Each drive wheel of a robot vacuum cleaner hangs on a gear case that swings as a suspension arm. This part closes the left case. Origin on the pivot axis; x to the wheel's axle, y up, z outward.

- Case rim at z 15.5; its inside is a band round circles at (0, 0), radius 11.15, and (41, ±13.5) and (69.2, ±13.5), radius 5.15.
- Screw bosses, 2.2 mm, at (−8.4, 0) and (70.2, ±14.5), tops at z 12.5.
- 2 mm gear pins at x 15 and 33.6 end at z 17. The 8.2 mm output shaft at x 55.2 ends at 17.5 and needs support.
- Pivot seat: 10.4 mm bore, z 19.2 to 21.2.
- A level spring pulls toward +x with 14 N, 30 mm above the pivot, at z 16.8.
- The arm drops 28 degrees. Then a switch lever at (8, 26), z 9 to 11, must be pressed.
- This part also stops the arm, against a fixed rib at (55.2, 20.5) with the wheel up and a fixed edge at (10.6, 24) with it down.
- Grease stays in; 100,000 a year.

The cover closes a gearbox, but it is also half of the arm's pivot and the lever for its spring. One moulding in glass-filled PA6 does all three, since it is stiff and runs well against greased plastic.

The plate is 2.5 mm thick. A lip, 0.5 mm deep, locates it in the case and holds back grease. The pin sockets are blind, so the pins can't work out. An 8.4 mm hole supports the output shaft. A hollow 10 mm trunnion enters the pivot seat.

A horn, 9 mm wide, takes the spring. It leans 14 degrees away from the axle with the wheel up and 14 toward it with the wheel down, so the spring's lever stays close to 30 mm. The horn's edge stops the arm at 28 degrees, and the plate's upper edge stops it with the wheel up. Where the horn leaves the plate, the load is 14 × 17.4 = 244 N·mm, or 244/34 = 7 MPa. The spring pulls in the plate's middle plane and doesn't twist it.

A finger on the horn, 7 mm long, reaches inward to the switch lever.

The part in CadQuery (millimetres):

```python
"""Left gear cover."""

import math
import cadquery as cq

THIN = 2
DRAFT = 0.6
CLEAR = {2.2: 2.5, 2.9: 3.2}
ARM_X = 118
ARM_DROP = 28
STAGES = ((0.5, 12, 48), (0.6, 12, 50), (0.8, 12, 42))  # module, pinion, wheel
CASE_H = 15.5
COVER_T = 2.5
COVER_BOSS_Z = 12.5
PIN_D = 2
TRUNNION_R = 5
HORN_L, HORN_W, HORN_EYE, FINGER_R, FINGER_D = 33.5, 9, 30.4, 27, 3
WELL_X = (99.2, 137)


def sin(degrees):
    return math.sin(math.radians(degrees))


def cos(degrees):
    return math.cos(math.radians(degrees))


def polar(r, degrees, about=(0, 0)):
    return about[0] + r * cos(degrees), about[1] + r * sin(degrees)


def discs(d, places, z0, z1, angle=0):
    """Round prisms from z0 to z1; their sides lean in toward z1 by the draft angle."""
    return cq.Workplane(origin=(0, 0, z0)).pushPoints(places).circle(d / 2).extrude(z1 - z0, taper=angle)


def wrap(circles, z, grow=0):
    """The outline, at z, of a band drawn taut round circles (x, y, r), which are listed anticlockwise."""
    pairs = list(zip(circles, circles[1:] + circles[:1]))
    ways = [math.degrees(math.atan2(b[1] - a[1], b[0] - a[0]) - math.acos((a[2] - b[2]) / math.dist(a[:2], b[:2]))) for a, b in pairs]
    first = circles[0]
    outline = cq.Workplane(origin=(0, 0, z)).moveTo(*polar(first[2] + grow, ways[-1], first))
    for (a, b), before, way in zip(pairs, ways[-1:] + ways, ways):
        middle = before + (way - before) % 360 / 2
        outline = outline.threePointArc(polar(a[2] + grow, middle, a), polar(a[2] + grow, way, a))
        outline = outline.lineTo(*polar(b[2] + grow, way, b))
    return outline.close()


def lead_in(d, places, z, way):
    """A chamfer of 0.3 at the mouth of holes that run up (way 1) or down from z."""
    return discs(d + 0.6, places, z, z + 0.6 * way, 30)


SHAFTS_X = [sum(m * (pinion + wheel) / 2 for m, pinion, wheel in STAGES[:k]) for k in range(4)]  # motor, first gear, second gear, axle
ARM_L = SHAFTS_X[3]
ARM_ROOM = [(0, 0, 11), (41, -13.5, 5), (ARM_L + 14, -13.5, 5), (ARM_L + 14, 13.5, 5), (41, 13.5, 5)]
ARM_SCREWS = [(-8.4, 0), (ARM_L + 15, -14.5), (ARM_L + 15, 14.5)]
ARM_PINS = [(x, 0) for x in SHAFTS_X[1:3]]
HORN_LEAN = ARM_DROP / 2
CENTRE = [(0, 0)]
AXLE = [(ARM_L, 0)]
AXLE_D = 8.4

top = CASE_H + COVER_T

# the horn takes the spring, and its finger works the drop switch
horn = (
    cq.Workplane(origin=(0, (9 + HORN_L) / 2, CASE_H))
    .rect(HORN_W, HORN_L - 9)
    .extrude(COVER_T)
    .edges("|Z")
    .fillet(2)
    .cut(discs(2, [(1.6, HORN_EYE)], CASE_H, top))
    .union(discs(FINGER_D + 0.1, [(0, FINGER_R)], CASE_H, CASE_H - 7, DRAFT))
    .rotate((0, 0, 0), (0, 0, 1), HORN_LEAN)
)

# the lip that locates it and keeps the grease in
lip = wrap(ARM_ROOM, CASE_H).extrude(-0.5).cut(wrap(ARM_ROOM, CASE_H, -1).extrude(-0.5))

# the boss at the motor is trimmed to the round end of the room
motor_boss = discs(7, ARM_SCREWS[:1], CASE_H, COVER_BOSS_Z, DRAFT).intersect(
    discs(2 * ARM_ROOM[0][2], CENTRE, CASE_H, COVER_BOSS_Z, DRAFT)
)

cover = (
    wrap(ARM_ROOM, CASE_H, THIN)
    .extrude(COVER_T)
    .union(horn)
    .union(lip)
    .union(motor_boss)
    .union(discs(7, ARM_SCREWS[1:], CASE_H, COVER_BOSS_Z, DRAFT))
    # screws
    .cut(discs(4.6, ARM_SCREWS, top, COVER_BOSS_Z + 1.8, DRAFT))
    .cut(discs(CLEAR[2.2], ARM_SCREWS, COVER_BOSS_Z, top))
    # gear pins
    .cut(discs(PIN_D + 0.05, ARM_PINS, CASE_H, top - 0.9))
    .cut(lead_in(PIN_D + 0.05, ARM_PINS, CASE_H, 1))
    # axle
    .cut(discs(AXLE_D, AXLE, CASE_H, top))
    .cut(lead_in(AXLE_D, AXLE, CASE_H, 1))
    # trunnion
    .union(discs(2 * TRUNNION_R + 1.8, CENTRE, top, WELL_X[1] - ARM_X))
    .union(discs(2 * TRUNNION_R, CENTRE, top, top + 3.6))
    .cut(discs(2 * TRUNNION_R - 4, CENTRE, top + 3.6, top - 0.5, DRAFT))
)

result = cover
```
